Two of these hold a thumb in the cradle of an exercise device. Positions are across the thumb (y), measured from the cradle's middle, and away from it (z), measured from the cradle's pivot axis.

1. The thumb lies under a hollow of 9.4 mm radius centred at z −16.2, lined with 1 mm foam. Thumbs are 55 to 70 mm round.
2. On one side the cradle has a slot 12.4 mm long, from y −7.5 to −5.6, through an ear whose top is at z −8.2.
3. On the other side stands a hook 4 mm wide. Its arm is 1.6 mm high on z −8.2, and its lip reaches from y 7.7 to 9 and up to z −4.8.
4. A cramp loads the cradle with 25 N, shared by both straps. The cradle swings freely on its pivot, which lies between them, 4.5 mm from the middle of one and 11.5 mm from the middle of the other.
5. The wearer's other hand opens and closes it without tools. It touches skin.
6. Yearly need: 20,000.

Silicone of 70 Shore A stretches over the hook and is comfortable on skin. The strap is moulded already looped, so it hangs open for a stiff thumb to enter.

One end has a head 2 mm high that rests on the ear and cannot pass the slot. The other end has seven eyes, 4.4 x 2 mm, at 3.9 mm steps. They give 23.4 mm of adjustment, more than the 15 mm between the smallest and largest thumb. Tension draws the chosen eye down behind the hook's lip.

The band is 12 mm wide and 1.1 thick. The strap nearer the pivot takes 25 x 11.5 / 16 = 18 N, so each of its two legs carries 9 N. At an eye, 7.6 x 1.1 mm remains, which gives 1.1 MPa; such silicone breaks at 6 MPa or more. Outside ribs 0.5 mm high give grip. A rounded tab runs 9 mm past the last eye for the other hand to pull.

CAD program (build123d, mm):

```python
"""Thumb strap. X is the brief's y, from the cradle's middle, and Y its z, from the pivot axis; Z runs along the thumb."""

import functools
import math
from build123d import *

ACROSS = Location(Plane.YZ)  # lays a section across X
SADDLE_HALF = 9
EAR_Z = -10.8
EAR_T = 2.6
STRAP_W = 12
STRAP_T = 1.1
RIB_H = 0.5
RIB_PITCH = 1.3
STRAP_Y, STRAP_PLAY, STRAP_HEAD, STRAP_TAB, TAB_R = 5.7, 0.1, 2, 9, 5
EYE_W, EYE_H, EYE_PITCH, EYES_EACH_WAY = 4.4, 2, 3 * RIB_PITCH, 3
HOOK_T = 1.6
LOOP_HALF, LOOP_KNEE, LOOP_HIP, LOOP_BEND = 8.1, -11.8, -15.8, 3  # the empty loop, as it hangs on its middle eye
THUMB_LOOP = -30


def outline(*steps):
    """A flat face through points; a pair (middle, end) in place of a point is an arc."""
    with BuildSketch() as sketch:
        with BuildLine():
            here = steps[0]
            for step in (*steps[1:], steps[0]):
                if isinstance(step[0], tuple):
                    ThreePointArc(here, *step)
                    here = step[1]
                elif math.dist(here, step) > 1e-6:
                    Line(here, step)
                    here = step
        make_face()
    face = sketch.face()
    return face if face.normal_at().Z > 0 else -face


def rounded(corners):
    """A polygon whose corners (x, y, radius) are rounded."""
    with BuildSketch() as sketch:
        add(outline(*[c[:2] for c in corners]))
        for x, y, radius in corners:
            if radius:
                fillet(sketch.vertices().sort_by_distance((x, y, 0))[0], radius)
    face = sketch.face()
    return face if face.normal_at().Z > 0 else -face


def prism(face, z0, z1, draft=0.0):
    """The face raised from z0 to z1, narrowing toward z1 by the draft."""
    with BuildPart() as raised:
        extrude(face, abs(z1 - z0), dir=(0, 0, 1), taper=draft)
    solid = raised.solid()
    return Pos(0, 0, z0) * (solid if z1 > z0 else solid.mirror(Plane.XY))


EAR_TOP = EAR_Z + EAR_T
SLOT_OUT = STRAP_Y + STRAP_T + RIB_H + 2 * STRAP_PLAY
EYE_Z = EAR_TOP + HOOK_T - EYE_H / 2
TAIL_TOP = EYE_Z + EYES_EACH_WAY * EYE_PITCH + EYE_H / 2 + STRAP_TAB


@functools.cache
def strap_line(low):
    """The strap's inner face across the finger, from the tail's tip round the loop to the head."""
    side, hip = [(STRAP_Y, TAIL_TOP), (STRAP_Y, LOOP_KNEE), (LOOP_HALF, LOOP_HIP)], low + LOOP_HALF
    with BuildLine() as line:
        FilletPolyline(*side, (LOOP_HALF, hip), radius=LOOP_BEND)
        ThreePointArc((LOOP_HALF, hip), (0, low), (-LOOP_HALF, hip))
        FilletPolyline((-LOOP_HALF, hip), *[(-y, z) for y, z in side[:0:-1]], (-STRAP_Y, EAR_TOP), radius=LOOP_BEND)
    return line.wire()


def on_strap(line, run, out):
    """The point `run` from the tail's tip, and `out` from the inner face."""
    at, heading = line @ (run / line.length), line % (run / line.length)
    return at.X - heading.Y * out, at.Y + heading.X * out


def strap_eyes(low):
    """The room of each eye, open along X."""
    heights = [on_strap(strap_line(low), TAIL_TOP - EYE_Z + k * EYE_PITCH, STRAP_T / 2)[1] for k in range(-EYES_EACH_WAY, EYES_EACH_WAY + 1)]
    corners = [(-1, -1), (1, -1), (1, 1), (-1, 1)]
    return [ACROSS * prism(rounded([(z + u * EYE_H / 2, v * EYE_W / 2, 0.2) for u, v in corners]), STRAP_Y - 1, LOOP_HALF + 4) for z in heights]


low = THUMB_LOOP

line, outer, w = strap_line(low), STRAP_Y + STRAP_T, STRAP_W / 2 + 0.01
ribs = [on_strap(line, k * RIB_PITCH / 2, STRAP_T + RIB_H * (k % 2)) for k in range(2 * int(line.length / RIB_PITCH) - 1)]
head = [(-outer, EAR_TOP), (-SADDLE_HALF, EAR_TOP), (-SADDLE_HALF, EAR_TOP + STRAP_HEAD / 2), (-SLOT_OUT, EAR_TOP + STRAP_HEAD), (-STRAP_Y, EAR_TOP + STRAP_HEAD), (-STRAP_Y, EAR_TOP)]
with BuildPart() as strap:
    with BuildSketch():
        with BuildLine():
            add(line)
            Polyline((STRAP_Y, TAIL_TOP), *ribs, *head)
        make_face()
    extrude(amount=STRAP_W / 2, both=True)
    add(ACROSS * prism(rounded([(low - 5, -w, 0), (TAIL_TOP - 0.1, -w, TAB_R), (TAIL_TOP - 0.1, w, TAB_R), (low - 5, w, 0)]), -15, 15), mode=Mode.INTERSECT)
    add(strap_eyes(low), mode=Mode.SUBTRACT)

result = strap.part
```
